The forearm of a tabletop robot arm is a pair of identical side pieces, 10 mm apart. Design one; 600 a year are needed. Positions are in mm from the elbow pivot, x toward the wrist, y upward.

- Elbow: M4 pin at (0, 0).
- Tail: M4 pin at (-54, 0). A rod there drives the forearm with up to 20 N across it, on one of the two pieces.
- Wrist: a 7 mm sleeve at (160, 0), on which the forearm turns.
- The pair must be joined rigidly by M3 spacers, 4.8 mm across flats.
- One plate of the lower arm swings between the pair, on the underside. At the tightest fold its edge rises to y = 3.7 at x = 31.
- Cutter: no hole narrower than 0.7 of the sheet's thickness.
- Soft drink gets splashed on it.

Bending is greatest at the elbow and fades toward both ends, so the outline is deepest there and tapers to a 12 mm eye at the tail and an 18 mm one at the wrist. Behind the elbow, 20 N x 27 mm on a section 5 x 16 mm gives about 2.5 MPa, which is low for acrylic.

It is laser-cut from 5 mm sheet. One outline serves both sides, so the second piece carries a tail it doesn't need, and only one spare has to be stocked.

The first spacer sits at (32, 7). On the pivot line it would strike the lower arm at the tightest fold; 7 mm higher it just clears. The second is at (134.5, 2.5), near the wrist.

The pin holes are 4.2 mm. The wrist's hole is 7.2 mm, for 0.2 mm of play on the sleeve. The spacer holes are 3.6 mm, just over the cutter's 3.5 mm limit in this sheet.

The part in CadQuery (millimetres):

```python
"""Forearm plate."""

from math import cos, radians, sin
import cadquery as cq

THICK = 5
M4_HOLE = 4.2
M3_HOLE = 3.6
FOREARM = 160
CRANK = 54
EYE_R = 6
FORE_STRUTS = [(32, 7), (134.5, 2.5)]
SLEEVE_D = 7
SLEEVE_PLAY = 0.2


def polar(radius, angle, centre=(0, 0)):
    return (
        centre[0] + radius * cos(radians(angle)),
        centre[1] + radius * sin(radians(angle)),
    )


def corners(body, *places):
    """The body's upright edges that lie nearest to these places."""
    uprights = body.edges("|Z")
    return body.newObject(
        [
            uprights.edges(cq.selectors.NearestToPointSelector((x, y, THICK / 2))).val()
            for x, y in places
        ]
    )


elbow_r, wrist_r, crest = 10, 9, (-5, 20)
tail, wrist = (-CRANK, 0), (FOREARM, 0)
tail_top, tail_under = polar(EYE_R, 100, tail), polar(EYE_R, -80, tail)
wrist_top, wrist_under = polar(wrist_r, 85, wrist), polar(wrist_r, -95, wrist)

plate = (
    cq.Workplane("XY")
    .moveTo(*tail_top)
    .threePointArc((-27, 12), crest)
    .threePointArc((79, 16.5), wrist_top)
    .threePointArc((FOREARM + wrist_r, 0), wrist_under)
    .threePointArc((80, -5), (0, -7.5))
    .lineTo(0, -9)
    .threePointArc((-34, -4), tail_under)
    .threePointArc((-CRANK - EYE_R, 0), tail_top)
    .close()
    .extrude(THICK)
    .union(cq.Workplane("XY").circle(elbow_r).extrude(THICK))
)
plate = corners(plate, crest).fillet(30)
plate = corners(plate, polar(elbow_r, -45), polar(elbow_r, -130)).fillet(15)

plate = plate.cut(
    cq.Workplane("XY").pushPoints([tail, (0, 0)]).circle(M4_HOLE / 2).extrude(THICK)
)
# Runs on the wrist's sleeve instead of the bare bolt
plate = plate.cut(
    cq.Workplane("XY")
    .pushPoints([wrist])
    .circle((SLEEVE_D + SLEEVE_PLAY) / 2)
    .extrude(THICK)
)
plate = plate.cut(
    cq.Workplane("XY").pushPoints(FORE_STRUTS).circle(M3_HOLE / 2).extrude(THICK)
)

result = plate
```
